- Carries electronic units above a drone's deck, under a cover. Each aircraft has one at the nose and one at the tail; 1,000 a year.
- Datum: the tray's middle.
- Stands on four M3 posts at (±85, ±37).
- Nose: a flight controller on four rubber dampers that button into 7 mm holes in 2 mm sheet, at (-28, 0), (-72, 0), (-50, 29) and (-50, -29). Beside it, stuck down, a 56 x 48 mm hub at (50, 18) and a 54 x 32 mm receiver at (50, -23).
- Tail: the same hub, a 54 x 32 mm power module at (50, -23) and a 56 x 66 mm spray controller at (-50, 0), all stuck down.
- The units' sockets face the middle, and their leads drop to the deck there.
- At most 0.3 kg of units; rotor vibration.

Both ends need the same posts and nearly the same floor, so one tray serves both; at the tail the damper holes stay empty under the spray controller. That makes one laser program and one spare part.

The dampers fix the sheet at 2 mm. In 5052-H32 that holds 0.3 kg on four posts without bends or ribs. The sheet is cut flat and anodised.

At 184 x 88 mm it reaches just past the units and leaves metal round the post holes, which are 3.4 mm for M3. The corners have a 6 mm radius.

A 30 x 70 mm slot in the middle lets the leads drop straight from the sockets to the deck. Its corners are rounded by 8 mm. It stays 9.5 mm from the nearest damper hole. Leads that shake against a sharp laser-cut edge can chafe through, so the slot's edges are broken by 0.3 mm on both faces before the sheet is anodised. At the tail, leads also pass close over the sheet's outer edge, so the outline is broken in the same way.

The part in build123d (millimetres):

```python
"""Avionics tray. Its middle lies at (0, 287) here, and its underside at z = 0."""

from build123d import *

TRAY_POSTS = [(x, y) for x in (-85, 85) for y in (250, 324)]
TRAY, TRAY_Y, TRAY_T, TRAY_SLOT = (184, 88), 287, 2, (30, 70)
FLIGHT_AT = (-50, 287)
FLIGHT_HOLES = [(x, y) for x in (-22, 22) for y in (-29, 29)]
DAMPERS = [(22, 0), (0, 29), (-22, 0), (0, -29)]
DAMPER_HOLE = 7
EDGE_BREAK = 0.3  # where leads may rub, on both faces
CLEAR = {3: 3.4, 4: 4.5, 5: 5.5, 6: 6.6}
CUT = Mode.SUBTRACT
FLIGHT_SCREWS, DAMPER_PLACES = ([(FLIGHT_AT[0] + x, FLIGHT_AT[1] + y) for x, y in places] for places in (FLIGHT_HOLES, DAMPERS))

with BuildPart() as tray:
    with BuildSketch():
        with Locations((0, TRAY_Y)):
            RectangleRounded(*TRAY, 6)
            RectangleRounded(*TRAY_SLOT, 8, mode=CUT)
        with Locations(*TRAY_POSTS):
            Circle(CLEAR[3] / 2, mode=CUT)
        with Locations(*DAMPER_PLACES):
            Circle(DAMPER_HOLE / 2, mode=CUT)
    extrude(amount=TRAY_T)
    rims = [wire for side in tray.faces().filter_by(Plane.XY) for wire in side.wires().sort_by(SortBy.LENGTH)[-2:]]  # outline and slot
    chamfer([edge for wire in rims for edge in wire.edges()], EDGE_BREAK)

result = tray.part
```
